Please design the rear support for the pivot of a rocking axle on an indoor robot car. Datum: ground under the axle's middle, x pointing away from the axle towards the tail, mm.

The support holds a flanged ball bearing, 4 × 13 × 5, with a 15 × 1 flange, centred at y 0, z 43. The flange's outer side, which bears on the support, is at x 25.2; the bolt and nut run on to x 37.5 and need a spanner from behind. The chassis floor it stands on has its top at z 27.9 and two M3 screws coming up from below at x 35, y ±7. The floor ends at x 39, and a cover stands at x 40.5.

Worst loads: 83 N upwards in a hard landing, and 14 N along x when the wheels skid. We build 2,000 a year.

The bearing needs an upright face and the floor a level one, so this is a plain angle in 1.9 mm 5052, cut, bent once and then reamed. The foot points away from the axle, which keeps the upright close to the bearing's flange.

An upward 83 N acts about 8.3 mm ahead of the screws. Less its two holes, the 25 mm wide foot sees 83 × 8.3/10 = 69 MPa. The 14 N of thrust bends the upright by 14 × 13/15 = 12 MPa. Both are well below the alloy's yield, near 190 MPa.

The seat is reamed to 12.99 mm for a light press; the flange takes the thrust. The top is rounded at 10.5 mm radius and leaves 4 mm of metal above the bearing. Two 4.2 mm holes in the foot take clinch nuts, so nobody has to hold a nut under the pivot. The foot ends 4.8 mm beyond them, at x 39.8, which leaves 0.7 mm to the cover. Makers of M3 clinch nuts ask for those 4.8 mm from the nut's middle to the edge; a foot that ended at x 39.5 would be 0.3 mm short of that, and its edge might bulge and the nut hold less well.

CAD program (CadQuery, mm):

```python
"""Pivot bracket."""

import cadquery as cq

FRAME = 1.9
CLINCH_HOLE = 4.2  # for M2.5 and M3 self-clinching nuts
WASHER = 0.8
FLOOR_Z = 26
CARRIER_L = 43
PIVOT_Z = 43
BEARING_FLANGE = 1
BEARING_SEAT = 12.99
PLATE_X = CARRIER_L / 2 + FRAME  # from the axle to the rear face of the rocking plate that holds the pivot's bolt
UPRIGHT_X = PLATE_X + WASHER + BEARING_FLANGE
FOOT_SCREW_X, FOOT_SCREW_Y, FOOT_EDGE, EYE_R = 35, 7, 5.5, 10.5
SIDES = (1, -1)


def bearing_angle(half, top, eye_r):
    """An upright with the seat of a pivot bearing, on a foot that is screwed to the floor."""
    t = FRAME
    foot_z = FLOOR_Z + t
    foot_end = FOOT_SCREW_X + 4.8  # the least edge for M3 clinch nuts
    return (
        cq.Workplane("XZ")
        .polyline([
            (UPRIGHT_X, foot_z),
            (foot_end, foot_z),
            (foot_end, foot_z + t),
            (UPRIGHT_X + t, foot_z + t),
            (UPRIGHT_X + t, top),
            (UPRIGHT_X, top),
        ])
        .close()
        .extrude(half, both=True)
        .edges("|Y and <X and <Z").fillet(2 * t)
        .edges(cq.selectors.NearestToPointSelector((UPRIGHT_X + t, 0, foot_z + t))).fillet(t)
        .edges("|X and >Z").fillet(eye_r)
        .edges("|Z and >X").fillet(2)
        .faces("<Z").workplane(origin=(FOOT_SCREW_X, 0, 0))
        .pushPoints([(0, s * FOOT_SCREW_Y) for s in SIDES])
        .hole(CLINCH_HOLE)
        .faces(">X").workplane(origin=(0, 0, PIVOT_Z))
        .hole(BEARING_SEAT)  # reamed seat of the F624ZZ bearing
    )


half = FOOT_SCREW_Y + FOOT_EDGE

result = bearing_angle(half, PIVOT_Z + EYE_R, EYE_R)
```
